Each slot of a motor's outer stator holds one side of two neighbouring coils, which belong to different phases on a 165 V supply. This part keeps them apart. Distances are radii from the motor axis, along the slot's centre line.

- The slot's lining ends at 44.25 mm; the back of the strip that shuts the slot lies at 37.75 mm.
- Between the wound coils 2.6 mm stays free at the narrow end and about 5.6 mm at the wide end.
- The stack is 48 mm long and its slot lining stands out 2.5 mm at each end. The coils must be parted over all of that.
- It goes in from the end of the slot, after winding, and is then varnished in place.
- Windings may reach 130 °C.
- 4,800 a year.

The coils leave a narrow channel along the slot, so the part is a flat strip that slides in lengthwise. It is 6.5 mm deep, which fills the way from 37.75 to 44.25 mm and leaves no path round either edge. Its 53 mm length matches the slot lining, so the phases stay parted beyond the steel as well.

PET film insulates far beyond 165 V at this thickness and suits windings at 130 °C. The strip is 0.5 mm thick for the sake of pushing it in: free at both ends it buckles at about 1 N, and at half the thickness it would take an eighth of that. It still passes the 2.6 mm gap easily. A plain rectangle is die cut from sheet with little waste, and varnish holds it, so it needs no tabs or folds.

The part in FreeCAD (millimetres):

```python
"""Outer separator."""

import math

import FreeCAD as App
import Part
from FreeCAD import Vector

SHEET = 0.5
MOTOR_SHEETS = 96
MOTOR_L = MOTOR_SHEETS * SHEET
OUTER_SLOT = dict(neck=9, shoe=37, yoke=44.5, mouth=4.2)  # width of a pole, the slot's two ends from the axis, its opening
LINER_T, STRIP_T = 0.25, 0.5  # film of the slot liners, and of the wedges and phase separators
LINER_OUT = 2.5  # the motor's liners stand so far out of the stack: the creepage from wire to steel
LINER_L = MOTOR_L + 2 * LINER_OUT


def slot_levels(slot):
    """Distances from the axis of the liner's lips, the wedge's back and the liner's floor."""
    way = math.copysign(1, slot["yoke"] - slot["shoe"])
    return slot["shoe"] + way * LINER_T, slot["shoe"] + way * (LINER_T + STRIP_T), slot["yoke"] - way * LINER_T


def slot_strip(start, end, width):
    return Part.makeBox(abs(end - start), width, LINER_L, Vector(min(start, end), -width / 2, 0))


slot = OUTER_SLOT

_, back, floor = slot_levels(slot)

result = slot_strip(back, floor, STRIP_T)
Part.show(result)
```
